In a toy's battery box this piece joins the plus of one AA cell to the minus of the next.
- The cell axes are 14.6 mm apart and 7 mm above the floor the piece stands on.
- The plus cap is 5.1 mm across. At the minus end a coil spring, 5.8 mm inside, is soldered to the piece; it must sit on the cell's axis and presses with 5 N.
- The piece drops from above into a slot 26.3 mm wide and 1.2 mm thick, with a plastic wall behind. In front, two posts close the slot over the outer 1.35 mm at each end only; the 23.6 mm between them is open toward the cells.
- The box can hold it down only at its two edges, 9.5 mm above the floor. The lid leaves 16 mm of height.
- Current: 1.2 A at most. Indoor use, with years of cell changes.
- 60,000 a year.

A flat conductor in this number is a stamping. I take 0.5 mm brass C260, which solders well, and nickel-plate it against tarnish. The wall behind takes the spring's push, so the strip needs no ribs.

It is 26 mm wide and 13 mm high. At 9.5 mm each edge steps in by 1.8 mm, which gives the box a shoulder to hold down.

Two embossed buttons, 14.6 mm apart and 7 mm up, do both jobs. Each is 1 mm high and 3.6 mm across its top, so it lands within the 5.1 mm plus cap. Its 5.6 mm base centres the 5.8 mm spring. Either end can therefore take either pole. A 1.6 mm hole midway between them is the die's pilot. Resistance between the buttons is about 0.15 milliohm, which is nothing at 1.2 A.

The part in CadQuery (millimetres):

```python
"""Bridge contact. Joins two cells in series.

Drawn lying on its back: y runs up from the floor it stands on, z points to the cells.
"""

import cadquery as cq

WALL = 2
TRAY_H = 12.5
BAY_PITCH = 14.6
BAY_Z = -2.5
STRIP, CONTACT_H = 0.5, 13
BRIDGE_W = 26
CONTACT_R = 0.5
SHOULDER_W = 1.8  # step in each edge of a contact, where the box holds it down
DIMPLE_D, DIMPLE_H = 3.6, 1
TAG_HOLE = 1.6
CONTACT_FOOT = WALL - TRAY_H + 1
DIMPLE_Y = BAY_Z - CONTACT_FOOT


def dimples(places, z):
    """Embossed buttons: one meets a cell's plus cap, the next centres a spring."""
    button = cq.Solid.makeCone(DIMPLE_D / 2 + DIMPLE_H, DIMPLE_D / 2, DIMPLE_H)
    return (
        cq.Workplane("XY", origin=(0, 0, z))
        .pushPoints([(x, DIMPLE_Y) for x in places])
        .eachpoint(lambda loc: button.moved(loc), useLocalCoordinates=True)
    )


def contact_corners(width):
    """The outline of a contact, stepped at each edge so that the box can hold it down."""
    half = width / 2
    right = [(half, 0), (half, -CONTACT_FOOT), (half - SHOULDER_W, -CONTACT_FOOT), (half - SHOULDER_W, CONTACT_H)]
    return right + [(-x, y) for x, y in reversed(right)]


places = (-BAY_PITCH / 2, BAY_PITCH / 2)

contact = (
    cq.Workplane("XY")
    .polyline(contact_corners(BRIDGE_W))
    .close()
    .extrude(STRIP)
    .edges("|Z")
    .fillet(CONTACT_R)
    .union(dimples(places, STRIP))
    .cut(dimples(places, 0))
)

# pilot hole
contact = contact.cut(
    cq.Workplane("XY").center(0, DIMPLE_Y).circle(TAG_HOLE / 2).extrude(2 * STRIP, both=True)
)

result = contact
```
